A tilting camera cage hangs between two arms of a gimbal yoke. This is the arm without a motor: it supports the free end of the tilt axis and brings a thin sensor lead across to it. Origin on the tilt axis at the arm's inner face.

- Axle: 8 mm outside, hollow, turning with the cage. The lead, seven fine cores, passes through it.
- Cross tube: 25 mm outside, axis 60 mm back and 13 mm down, glued into the arm and ending 5 mm inside the inner face. It has a 3 mm hole underneath, 3 mm on the cage's side of that face. The lead arrives through the tube and leaves it by a silicone bush made for a 6 mm hole.
- A thin cover closes the outside, with M2 holes at (back, up) = (-7, ±7), (9, ±8) and (58, -23).
- Load: 12 N on landing.
- The lead must be hidden and never pinched.
- 1,500 a year.

The lead decides the shape. It has to go from the tube's end to the hollow axle without showing, so the arm is 12 mm thick with a channel 5 mm deep in its outer face between the two. The channel opens into a 14 mm bore behind the bearing and a 6 mm hole on the tube's axis. Five M2 threads round it hold the cover.

With only 12 N to carry, one 8 × 16 × 5 mm bearing is enough. Its 15.99 mm seat is bored from the inner face, against a shoulder.

The tube's seat would be shallow inside the arm alone, so a 30 mm boss stands 7 mm out on the inner side and makes it 12.2 mm deep. A dowel from below fixes the arm's angle, which keeps the tilt axis straight.

6061-T6, milled from both sides and drilled from below for the dowel, holds bearing and tube in line; at 1,500 a year it needs no casting tool.

The model, in build123d:

```python
"""Idle arm."""

from math import radians, sin, tan
from build123d import *

SEAT_688 = 15.99
PITCH = {2: 0.4, 2.5: 0.45, 3: 0.5, 4: 0.7}
TILT_FACE = 96
CARRIER_L = 13
STOP_PIN_SEAT = 2.98
CROSS_TUBE = (60, -13)
CROSS_D = 25
CROSS_SEAT, ARM_BOSS_D, ARM_BOSS_L, ARM_SOCKET = CROSS_D + 0.05, 30, 7, 12.2
YOKE_PIN_X = 80
ARM_PIN = TILT_FACE - CARRIER_L - YOKE_PIN_X
IDLE_SCREWS = [(-7, -7), (-7, 7), (9, -8), (9, 8), (58, -23)]
CUT = Mode.SUBTRACT
ACROSS = {"X": (Plane.YZ, 1), "Y": (Plane.XZ, -1), "Z": (Plane.XY, 1)}


def outline(corners):
    """A sketch through corners (u, v) or (u, v, radius)."""
    if sum(a[0] * b[1] - a[1] * b[0] for a, b in zip(corners, corners[1:] + corners[:1])) < 0:
        corners = corners[::-1]
    ends, edges = [], []
    for before, corner, after in zip(corners[-1:] + corners, corners, corners[1:] + corners[:1]):
        here = Vector(*corner[:2])
        back, on = ((Vector(*p[:2]) - here).normalized() for p in (before, after))
        radius, half = corner[2] if corner[2:] else 0, radians(back.get_angle(on)) / 2
        ends.append((here + back * (radius / tan(half)), here + on * (radius / tan(half))))
        if radius:
            edges.append(Edge.make_three_point_arc(ends[-1][0], here + (back + on).normalized() * (radius / sin(half) - radius), ends[-1][1]))
    edges += [Edge.make_line(a[1], b[0]) for a, b in zip(ends, ends[1:] + ends[:1])]
    assert all((b[0] - a[1]).dot(Vector(*q[:2]) - Vector(*p[:2])) > 0 for a, b, p, q in zip(ends, ends[1:] + ends[:1], corners, corners[1:] + corners[:1])), "radii overlap"
    face = Face(Wire(edges))
    return Sketch([face if face.normal_at().Z > 0 else -face])


def prism(sketch, start, end, axis="Z", taper=0, mode=Mode.ADD):
    """Extrudes a sketch from start to end along an axis; with taper it narrows toward the end."""
    plane, sign = ACROSS[axis]
    solids = []
    for face in sketch.faces():
        solid = Solid.extrude(face, (0, 0, abs(end - start)))
        if taper:
            solid = solid.draft(solid.faces().filter_by(Plane.XY, reverse=True), Plane.XY, taper)
        solid = solid.mirror(Plane.XY) if sign * (end - start) < 0 else solid
        solids.append(solid.moved(plane.offset(sign * start).location))
    add(solids, mode=mode)


def rod(d, start, end, at=((0, 0),), axis="Z", taper=0, mode=Mode.ADD):
    """Round bosses from start to end along an axis; with taper they narrow toward the end."""
    plane, sign = ACROSS[axis]
    length, way = abs(end - start), plane.z_dir * sign * (end - start)
    feet = [Plane(plane.from_local_coords((u, v, sign * start)), z_dir=way) for u, v in at]
    add([Solid.make_cone(d / 2, d / 2 - length * tan(radians(taper)), length, f) if taper else Solid.make_cylinder(d / 2, length, f) for f in feet], mode=mode)


def bore(d, start, end, at=((0, 0),), axis="Z", taper=0):
    rod(d, start, end, at, axis, taper, CUT)


def lead_in(d, mouth, inward, at=((0, 0),), axis="Z", size=0.3):
    bore(d + 2 * size, mouth, mouth + inward * (size + 0.2), at, axis, 45)


def tapped(d, start, end, at=((0, 0),), axis="Z"):
    """Blind tapped holes, drilled three pitches deeper than the thread."""
    bore(d, start, end, at, axis)
    bore(d - PITCH[d], end, end + 3 * PITCH[d] * (1 if end > start else -1), at, axis)


def tube_socket(face, outward):
    """The boss on an arm's inner face, with the seat of the cross tube and the hole for its dowel."""
    (y, z), mouth = CROSS_TUBE, face - outward * ARM_BOSS_L
    rod(ARM_BOSS_D, face, mouth, [CROSS_TUBE])
    bore(CROSS_SEAT, mouth, mouth + outward * ARM_SOCKET, [CROSS_TUBE])
    lead_in(CROSS_SEAT, mouth, outward, [CROSS_TUBE])
    bore(STOP_PIN_SEAT, z - ARM_BOSS_D / 2, z, [(y, face - outward * ARM_PIN)], "Y")


def yoke_arm_side(hub):
    (y, z), r = CROSS_TUBE, ARM_BOSS_D / 2 + 0.3
    return outline([(-hub, -hub, hub - 1), (y - r, -11, 4), (y - r, z - r, 11), (y + r, z - r, 14.9), (y + r, z + 12.5, 14), (27, 12.5, 40), (-hub, hub, hub - 1)])


IDLE_T = 12

y, z = CROSS_TUBE
with BuildPart() as arm:  # its x points back, z = 0 is its inner face
    prism(yoke_arm_side(13), -IDLE_T, 0)
    prism(outline([(0, -4), (42, -4, 4), (y - 6, z - 5, 3), (y + 7, z - 5, 3), (y + 7, z + 5, 3), (40, 4, 4), (0, 4)]), -IDLE_T, -7, mode=CUT)  # cable channel
    bore(14, -IDLE_T, 0)
    bore(SEAT_688, 0, -5)
    lead_in(SEAT_688, 0, -1)
    tube_socket(0, -1)
    bore(6, -IDLE_T, 0, [CROSS_TUBE])
    tapped(2, -IDLE_T, 4.5 - IDLE_T, IDLE_SCREWS)

result = arm.part
```
